Four legs carry the work table of a robot cell. Each stands on a steel rail, a 60 mm square tube whose top is 260 mm above the floor, and carries a bearer of the same width whose underside is at 720 mm. Both are steel and belong to the welded frame. The worst load comes when someone leans on the table's front corner with 500 N: through the overhang, one leg then takes about 1.1 kN downward, table included. The hall is dry, and the frame is painted as a whole. We need 100 legs a year.

The leg fills the 460 mm between rail and bearer. I saw it from S235 hollow section, 60 x 60 x 3 mm, which welds straight to its steel neighbours. The 60 mm width puts its faces flush with theirs. The section has about 660 mm² of steel, so 1.1 kN gives under 2 MPa; strength does not decide the wall.

Both ends are square cuts, broken by 0.3 mm. Once they are welded to closed tube walls, the air inside is trapped and would blow through the last of the bead as it heats. One 5 mm hole at mid-length, through one wall only, lets it out.

The model, in CadQuery:

```python
"""Table leg, drawn lying along X with the origin at its middle; in the frame it stands upright."""

import cadquery as cq

EDGE_BREAK = 0.3  # on cut edges that a hand or a lead meets

RAIL, RAIL_WALL, RAIL_Z, VENT = 60, 3, 230, 5
TABLE_Z, TABLE_T = 800, 20
TABLE_LEG_LENGTH = TABLE_Z - TABLE_T - RAIL - RAIL_Z - RAIL / 2

bore = (
    cq.Workplane("XY")
    .box(TABLE_LEG_LENGTH, RAIL - 2 * RAIL_WALL, RAIL - 2 * RAIL_WALL)
    .edges("|X")
    .fillet(RAIL_WALL)
)
vent = cq.Workplane("XY", origin=(0, 0, -RAIL / 2)).circle(VENT / 2).extrude(RAIL_WALL)

result = (
    cq.Workplane("XY")
    .box(TABLE_LEG_LENGTH, RAIL, RAIL)
    .edges("|X")
    .fillet(2 * RAIL_WALL)
    .cut(bore)
    .faces("|X")
    .edges()
    .chamfer(EDGE_BREAK)
    .cut(vent)
)
```
